- Closes the belt room on the side of a welding robot's wrist arm, beside the arc.
- Datum: wrist axis on the joint face; x forward, z up, depth outward.
- Joint outline: rounded at 50 mm radius about the datum, widening to a straight rear edge at x -419, from z -84 to 116. The underside is hollow, at 190 mm radius about (x, z) = (-180, -196), and rises to z -6 there. The other rounds are 80 mm about (-264, 36), 30 mm about (-385, -54) and 14 mm at the two rear corners; straight lines join them all.
- M4 threads at (x, z): (-407, 103), (-250, 105), (-110, 70), (41, 0), (-35, -31), (-190, 5), (-320, -38), (-407, -69).
- Inside: a 9 mm belt, its middle 11.5 mm outside the joint, runs from the datum to a motor shaft at (-359, 78). The shaft ends 25 mm outside the joint.
- No load but knocks against fixtures; hot spatter, smoke. It comes off for every belt change.
- Should stand out as little as possible. 400 a year.

Spatter rules out thin plastic, and a 470 mm dished shape with draft all round is an easy sand casting. I use A356 with a 4 mm wall, cast over a core.

Depth follows from the motor shaft, which ends 25 mm outside the joint. The inner floor lies at 27 mm, which leaves 2 mm, and the outside at 31 mm. A 12 mm radius round the outer edge helps it slide off a fixture.

The edge follows the given outline, so nothing steps out at the joint. That face has 3 mm of casting stock and is milled flat to take sealant.

Eight bosses stand over the threads. Each keeps 12 mm of metal under the screw head, with an 8 mm counterbore above, so the heads lie deep inside the cover, out of the spatter's way and off the fixtures. All eight screws go in from outside, and one key opens the belt room.

The part in CadQuery (millimetres):

```python
"""Belt cover. x points forward and z up, as in the brief, but outward is -y, and the brief's datum lies at (1040, -112, 0)."""

import math
import cadquery as cq

FOREARM = 1040
DRAFT_ANGLE = 1.2
DRAFT = math.tan(math.radians(DRAFT_ANGLE))
STOCK = 3  # on cast faces that are machined
CLEAR = {4: 4.5}


def arcs_of(outline, inset=0):
    """An outline runs anticlockwise like a belt round circles (u, v, r), hollow where r is negative.
    Gives each arc as start, middle and end; straight lines lie between them."""
    rings, normals, arcs = [(u, v, r - inset) for u, v, r in outline], [], []
    for a, b in zip(rings, rings[1:] + rings):
        normals.append(math.atan2(b[1] - a[1], b[0] - a[0]) - math.acos((a[2] - b[2]) / math.dist(a[:2], b[:2])))
    for (u, v, r), first, last in zip(rings, normals[-1:] + normals, normals):
        turn = (last - first) % math.tau if r >= 0 else -((first - last) % math.tau)
        arcs.append([(u + r * math.cos(t), v + r * math.sin(t)) for t in (first, first + turn / 2, last)])
    return arcs


def drawn(outline, y, inset=0):
    arcs = arcs_of(outline, inset)
    sketch = cq.Workplane("XZ", origin=(0, y, 0)).moveTo(*arcs[-1][2])
    for start, middle, end in arcs:
        sketch = sketch.lineTo(*start).threePointArc(middle, end)
    return sketch.wire().val()


def drafted(outline, parting, far, inset=0, edge=0):
    """Extrudes an outline from its parting plane outward to far, with draft, and rounds the far edge."""
    wires = [drawn(outline, parting - h, inset + DRAFT * h) for h in (0, far)]
    return cq.Workplane(obj=cq.Solid.makeLoft(wires, True)).faces("<Y").edges().fillet(edge)


TUBE_END = 620
BEAM_JOINT = -112
BEAM_OUTSIDE = -143
TIP_R = 50


def beam_outline(rear):
    return [(rear + 14, -70, 14), (655, -54, 30), (860, -196, -190), (FOREARM, 0, TIP_R), (776, 36, 80), (rear + 14, 102, 14)]


BELT_COVER_SCREWS = [(633, 103), (790, 105), (930, 70), (1081, 0), (1005, -31), (850, 5), (720, -38), (633, -69)]
COVER_WALL, COVER_GRIP = 4, 12

outline = beam_outline(TUBE_END + 1)
parting = BEAM_JOINT + STOCK
skin = drafted(outline, parting, parting - BEAM_OUTSIDE, edge=12)

bosses = (
    cq.Workplane("ZX", origin=(0, BEAM_OUTSIDE, 0))
    .pushPoints([(z, x) for x, z in BELT_COVER_SCREWS])
    .circle(10.5)
    .extrude(37, taper=DRAFT_ANGLE)
)
room = drafted(outline, parting, parting - BEAM_OUTSIDE - COVER_WALL, COVER_WALL + 0.5, 8).cut(bosses)

joint_face = cq.Workplane("XY").box(478, STOCK + 1, 208, centered=(True, False, True)).translate((855, BEAM_JOINT, 16))

result = (
    skin.cut(room)
    .cut(joint_face)
    .copyWorkplane(cq.Workplane("XZ", origin=(0, BEAM_OUTSIDE, 0)))
    .pushPoints(BELT_COVER_SCREWS)
    .cboreHole(CLEAR[4], 8, BEAM_JOINT - COVER_GRIP - BEAM_OUTSIDE)
)
```
